An encoder with its own bearings sits on the tail of a motor shaft. Something must stop its body from turning and yet let it follow the shaft, which may run out by 0.03 mm and shifts slightly lengthwise as it warms. The side force on the encoder should stay under 3 N.

Measured from the shaft's axis, the encoder has two M2.5 threads at (0, ±13) mm, on 5.2 mm bosses. The motor has two M3 threads at (±29.5, 0) on 7 mm posts. Bosses and posts meet the part in one plane, from opposite sides. The encoder's rotating hub is 12 mm across in the middle. Its angle must be adjustable by ±4° before the screws are tightened. Keep within 35 mm of the axis. 12,000 a year, at about 100 °C.

All four screws lie in one plane, so one flat spring can do the job, with no joints to wear or rattle. It is stamped from 0.3 mm hard 301 strip.

Two pairs of leaves cross on a stiff frame. The outer pair gives along x and carries the ears for the posts; the inner pair gives along y and carries the encoder's eyes. Any sideways movement is shared between them, while turning pulls the leaves lengthwise, where they are stiff.

The leaves are 0.8 mm wide and 24 to 26 mm long, beside slits 1 mm wide. I estimate 90 N/mm across the shaft, so 0.03 mm of run-out puts 2.7 N on the encoder. Along the shaft the thin sheet bends easily, at about 2 N/mm.

Curved slots in the ears allow the ±4°. A 14 mm hole clears the hub, and the ears end at 33 mm.

CAD program (build123d, mm):

```python
"""Encoder coupling. Two crossed pairs of leaves on a stiff frame: 90 N/mm across the shaft, 2 N/mm along it, and 1400 N m/rad against turning."""

from math import hypot
from build123d import *

M3_CLEAR = 3.4
POST_R = 29.5
COUPLING_T, COUPLING_R, COUPLING_HOLE, ZERO_ADJUST = 0.3, 21.5, 14, 4
LEAF_W, LEAF_GAP, OUTER_LEAF_X, OUTER_LEAF_HALF, INNER_LEAF_HALF = 0.8, 1, 25, 12, 13
HORN_W, NECK_W, EYE_R, COUPLING_EAR = 4, 3, 2.6, (6.6, 11)
ENCODER_SCREW_Y = 13
M2_5 = 2.5
ENCODER_SCREWS = [(0, ENCODER_SCREW_Y), (0, -ENCODER_SCREW_Y)]

leaf_in, leaf_out = OUTER_LEAF_X - LEAF_W / 2, OUTER_LEAF_X + LEAF_W / 2
with BuildPart() as coupling:
    with BuildSketch() as plate:
        Circle(COUPLING_R)
        RectangleRounded(2 * leaf_out, 2 * (OUTER_LEAF_HALF + HORN_W), 2)
        # The outer leaves give along x, and carry the ears, whose slots let the zero be set
        with PolarLocations(leaf_in - LEAF_GAP / 2, 2):
            SlotOverall(2 * OUTER_LEAF_HALF + LEAF_GAP, LEAF_GAP, rotation=90, mode=Mode.SUBTRACT)
        with PolarLocations(leaf_out, 2):
            Rectangle(2 * LEAF_GAP, NECK_W, align=(Align.MIN, Align.CENTER))
        with PolarLocations(leaf_out + LEAF_GAP, 2):
            RectangleRounded(*COUPLING_EAR, 2, align=(Align.MIN, Align.CENTER))
        for angle in (0, 180):
            with BuildLine(mode=Mode.PRIVATE) as way:
                CenterArc((0, 0), POST_R, angle - ZERO_ADJUST, 2 * ZERO_ADJUST)
            SlotArc(way.edge(), M3_CLEAR, mode=Mode.SUBTRACT)
        # The inner leaves give along y, and carry the encoder's eyes
        with Locations(*ENCODER_SCREWS):
            with GridLocations(0, LEAF_W + LEAF_GAP, 1, 2):
                SlotOverall(2 * INNER_LEAF_HALF + LEAF_GAP, LEAF_GAP, mode=Mode.SUBTRACT)
            Circle(EYE_R + LEAF_GAP, mode=Mode.SUBTRACT)
            Rectangle(2 * INNER_LEAF_HALF, LEAF_W)
            Circle(EYE_R)
            Circle(M2_5 / 2 + 0.1, mode=Mode.SUBTRACT)
        Circle(COUPLING_HOLE / 2, mode=Mode.SUBTRACT)
        at_eye = lambda v: EYE_R - 0.01 < hypot(v.X, abs(v.Y) - ENCODER_SCREW_Y) < EYE_R + LEAF_GAP + 0.01 and LEAF_W / 2 - 0.01 < abs(abs(v.Y) - ENCODER_SCREW_Y) < 2 * LEAF_GAP
        at_neck = lambda v: leaf_in < abs(v.X) < leaf_out + 1.01 * LEAF_GAP and abs(v.Y) < NECK_W
        fillet(plate.vertices().filter_by(lambda v: at_eye(v) or at_neck(v)), 0.4)
    extrude(amount=COUPLING_T)

result = coupling.part
```
